Design the piece that holds the ends of two cable conduits beside the elbow of a palletizing robot.

- Datum: the elbow's axis; x runs along the forearm, z above it.
- It sits on three cast posts of the forearm, with M8 threads at (215, 150), (330, 118) and (425, 112). Their end faces lie in one plane.
- The conduits arrive square to that plane at (268, 200) and (376, 184). Lines of up to 12 mm pass on through.
- Each conduit ends in a bought plastic flange: body 76 mm, foot 8 mm thick, two M8 screws 96 mm apart in rounded ears of 11 mm radius.
- A 60 mm square steel bar stands on the same plane, centred at (277, 119), with sides sloping 17° down along x. Keep clear of it.
- Load: the drag of the conduits as the elbow turns through 180°.
- Washed down; hands reach its edges.
- 400 a year.

Everything to be joined lies in one plane, so a flat plate is enough. It is laser-cut from 8 mm S355, tapped, tumbled to take the edges off, and powder coated.

- **Thickness:** 8 mm gives the flange screws one diameter of thread in the plate itself, with no nuts behind.
- **Openings:** two of 60 mm for the lines, and three 9 mm holes for the posts' M8 screws.
- **Flange angle:** the conduits are only 109 mm apart, and a flange is 118 mm long. Laid along x, the two neighbouring ears would overlap by 2 mm. Turning both flanges 30° puts those ears 69 mm apart between centres.
- **Notch:** the lower edge is cut away round the square bar and leaves about 3 mm at the closest place. The plate reaches down on both sides of it to the posts.

The part in build123d (millimetres):

```python
"""Conduit bracket, drawn flat: the origin is on the elbow's axis, x runs along the forearm, y is the brief's z, and z runs from the posts' end faces out to the flanges."""

import math
from collections import namedtuple
from build123d import *

X, Y, Z = Vector(1, 0, 0), Vector(0, 1, 0), Vector(0, 0, 1)
EYE = "eye"  # an outline's node is (a, b, corner radius), or (a, b, radius, EYE): a circle that the outline wraps
LEAD_IN = 0.8  # chamfer at the mouth of every seat that fits
EDGE_BREAK = 0.5  # chamfer on cut edges that a hand meets
METRIC = {3: (0.5, 3.4, 5.5, 2.5), 4: (0.7, 4.5, 7, 3), 5: (0.8, 5.5, 8.5, 4), 6: (1, 6.6, 10, 5), 8: (1.25, 9, 13, 6),
          10: (1.5, 11, 16, 8), 12: (1.75, 13.5, 18, 10), 16: (2, 17.5, 24, 14), 20: (2.5, 22, 30, 17)}
TAP_DRILL = {3: 2.5, 4: 3.3, 5: 4.2, 6: 5, 8: 6.8, 10: 8.5, 12: 10.2, 16: 14, 20: 17.5}
Seat = namedtuple("Seat", "at up d high cored fit beyond", defaults=(0, False, 0))  # a milled round: floor, open side, diameter, height, the cast hole in it; beyond: not used here
Groove = namedtuple("Groove", "at up d wide")  # in a bore: its lower flank, the side that the cutter comes from
Rim = namedtuple("Rim", "at up d inside", defaults=(False,))  # a round edge that is broken: that of a faced boss, or a recess's mouth
Drill = namedtuple("Drill", "at along d depth thread tapped pitch sink", defaults=(0, 0, 0, 0))
Screws = namedtuple("Screws", "d length grip spots along kind", defaults=("ISO4762",))  # spots: under the heads; grip: from there to the tapped piece
Flap = namedtuple("Flap", "nodes holes flaps edge angle roll", defaults=((), (), None, 90, 0))  # a sheet's face, and those bent from its edges, or rolled to a radius


def polar(r, angle, y=0):
    """A point of the side view, at an angle above +x."""
    return Vector(r * math.cos(math.radians(angle)), y, r * math.sin(math.radians(angle)))


def point(place, *xyz):
    return (place * Pos(Vector(*xyz))).position


def way(place, direction):
    return point(place, direction) - place.position


def facing(at, z_dir, x_dir=None):
    x_dir = x_dir or (X if abs(Vector(z_dir).X) < 0.9 else Z)
    return Location(Plane(at, x_dir=x_dir - Vector(z_dir) * x_dir.dot(Vector(z_dir)), z_dir=z_dir))


BRACKET_Y, BRACKET_T, BRACKET_POSTS = -146, 8, [(215, 150), (330, 118), (425, 112)]
BRACKET = [(196, 132, 8), (238, 134, 6), (250, 161, 6), (322, 141, 6), (310, 98, 8), (442, 94, 8), (442, 222, 20), (230, 248, 45)]
BRACKET_WAYS, BRACKET_SPOUT_A = [(268, 200), (376, 184)], 30
CONDUIT_D = 60
SPOUT_SPAN = 48
SPOUT_FOOT = 8
FORE_SPOUTS = [facing((x, BRACKET_Y - BRACKET_T, z), -Y, polar(1, BRACKET_SPOUT_A)) for x, z in BRACKET_WAYS]


def outline(nodes, grow=0.0):
    """A closed wire of lines and tangent arcs through nodes that run counter-clockwise, moved outward by grow."""
    unit = lambda a: Vector(math.cos(a), math.sin(a))
    spots = [(Vector(n[0], n[1]), n[2] if EYE in n else 0) for n in nodes]
    normals = [math.atan2((b - a).Y, (b - a).X) - math.acos((ra - rb) / (b - a).length) for (a, ra), (b, rb) in zip(spots, spots[1:] + spots[:1])]
    bends = []
    for node, (centre, r), before, after in zip(nodes, spots, normals[-1:] + normals, normals):
        turn = (after - before) % math.tau
        if not r:
            turn -= math.tau * (turn > math.pi)
            r = math.copysign(node[2], turn)
            centre -= unit(before + turn / 2) * ((r or -grow) / math.cos(turn / 2))
        bends.append([centre + unit(before + turn * f) * (r + grow) for f in (0, 0.5, 1)] if r else [centre])
    edges = []
    for bend, following in zip(bends, bends[1:] + bends[:1]):
        if len(bend) > 1:
            edges.append(Edge.make_three_point_arc(*bend))
        edges.append(Edge.make_line(bend[-1], following[0]))
    return Wire(edges)


def box_nodes(a0, b0, a1, b1, r=0):
    return [(a0, b0, r), (a1, b0, r), (a1, b1, r), (a0, b1, r)]


def slab(plane, nodes, start, end, edge=(0, 0), grow=0.0, to=None, draft=0, parting=None):
    """An outline drawn out along a plane's normal, to another outline if given, with rounded end edges, and draft away from a parting."""
    parting = start if parting is None else parting
    levels = sorted({start, end, *([parting] if draft and min(start, end) < parting < max(start, end) else [])}, reverse=start > end)
    wires = [plane.offset(h) * outline(to if to and h == end else nodes, grow - abs(h - parting) * math.tan(math.radians(draft))) for h in levels]
    solid = Solid.make_loft(wires, ruled=True) if to or draft else Solid.extrude(Face(wires[0]), plane.z_dir * (end - start))
    for h, r in zip((start, end), edge):
        if r:
            solid = solid.fillet(r, [e for e in solid.edges() if all(abs(plane.to_local_coords(e @ t).Z - h) < 1e-3 for t in (0, 0.5))])
    return solid


def plan(nodes, z0, z1, **more):
    return slab(Plane.XY, nodes, z0, z1, **more)


def lathed(nodes, place=Location()):
    """A section of (radius, z, corner radius) revolved about a place's z."""
    return Solid.revolve(Plane.XZ * Face(outline([(*n, 0)[:3] for n in nodes])), 360, Axis.Z).moved(place)


def rod(at, along, d, length, edge=0, draft=0):
    """A round boss from a point, its far edge rounded."""
    return lathed([(0, 0), (d / 2, 0), (d / 2 - length * math.tan(math.radians(draft)), length, edge), (0, length)], facing(at, along))


def room_of(feature):
    """What a seat, a groove, a broken edge or a drilled hole takes away."""
    if isinstance(feature, Rim):
        r, out = feature.d / 2, -1 if feature.inside else 1
        return lathed([(r + out * EDGE_BREAK, -2 * EDGE_BREAK), (r + out * EDGE_BREAK, EDGE_BREAK), (r - out * 2 * EDGE_BREAK, EDGE_BREAK)][::out], facing(feature.at, feature.up))
    if isinstance(feature, Groove):
        return rod(feature.at, feature.up, feature.d, feature.wide)
    if isinstance(feature, Seat):
        r, high = feature.d / 2, feature.high
        mouth = [(r, high - LEAD_IN), (r + LEAD_IN, high)] if feature.fit else [(r, high)]
        return lathed([(0, 0), (r, 0), *mouth, (0, high)], facing(feature.at, feature.up))
    r, major = feature.d / 2, feature.thread / 2
    mouth = [(major, 0), (major, feature.tapped), (r, feature.tapped)] if major else [(feature.sink / 2, 0), (r, feature.sink / 2 - r)] if feature.sink else [(r, 0)]
    return lathed([(0, 0), *mouth, (r, feature.depth), (0, feature.depth + 0.6 * r)], facing(feature.at, feature.along))


def machined(blank, *features):
    """A blank with its seats milled and its holes drilled."""
    with BuildPart() as piece:
        add(blank)
        for group in features:
            add([room_of(f) for f in group], mode=Mode.SUBTRACT)
    return piece.part


def within(place, screws):
    """Screws as they lie in the coordinates of a piece that stands at a place."""
    back = place.inverse()
    return screws._replace(spots=[point(back, p) for p in screws.spots], along=way(back, screws.along))


def flap_edge(flap):
    """Where a flap's bend begins on its parent: x along the edge, y outward."""
    a, b = (Vector(*p) for p in flap.edge)
    return Location(Plane(b, x_dir=a - b, z_dir=Z))


def bend_axis(flap, t):
    """Its height over the parent; the inner radius is one thickness, unless the flap is rolled."""
    return (flap.roll or t) + t if flap.angle > 0 else -(flap.roll or t)


def bent(flap, t):
    """A flap's place on its parent."""
    return flap_edge(flap) * Pos(0, 0, bend_axis(flap, t)) * Rot(flap.angle, 0, 0) * Pos(0, 0, -bend_axis(flap, t))


def sheet(flap, t):
    """A piece of sheet with its flaps. A face is an outline or a radius; a hole is an outline or (x, y, diameter)."""
    with BuildPart() as piece:
        add(plan(flap.nodes, 0, t) if isinstance(flap.nodes, list) else rod((0, 0, 0), Z, 2 * flap.nodes, t))
        for hole in flap.holes:
            add(plan(hole, 0, t) if isinstance(hole, list) else rod((*hole[:2], 0), Z, hole[2], t), mode=Mode.SUBTRACT)
        for child in flap.flaps:
            cut_face = Plane.XZ * Face(outline(box_nodes(0, 0, math.dist(*child.edge), t)))
            axis = Axis((0, 0, bend_axis(child, t)), X if child.angle > 0 else -X)
            add([Solid.revolve(cut_face, abs(child.angle), axis).moved(flap_edge(child)), sheet(child, t).moved(bent(child, t))])
    return piece.part


def foot_screws(places, span, foot, length, axis=Y):
    """The two screws of each conduit holder or spout; those of one set may point different ways."""
    return [Screws(8, length, foot, [point(p, axis * (span * s) + Z * foot) for s in (1, -1)], way(p, -Z)) for p in places]


BRACKET_SCREWS = Screws(8, 20, BRACKET_T, [Vector(x, BRACKET_Y - BRACKET_T, z) for x, z in BRACKET_POSTS], Y)
FORE_SPOUT_SCREWS = foot_screws(FORE_SPOUTS, SPOUT_SPAN, SPOUT_FOOT, 16, X)


def hole_of(screws, place):
    return [(p.X, p.Y, METRIC[screws.d][1]) for p in within(place, screws).spots]


BRACKET_PLACE = facing(Y * BRACKET_Y, -Y)
BRACKET_SHEET = Flap(BRACKET, [*hole_of(BRACKET_SCREWS, BRACKET_PLACE), *((x, z, CONDUIT_D) for x, z in BRACKET_WAYS)])
BRACKET_HOLES = [Drill(p - Z * SPOUT_FOOT, -Z, TAP_DRILL[8], BRACKET_T + 4, 8, BRACKET_T + 3) for s in FORE_SPOUT_SCREWS for p in within(BRACKET_PLACE, s).spots]

result = machined(sheet(BRACKET_SHEET, BRACKET_T), BRACKET_HOLES)
```
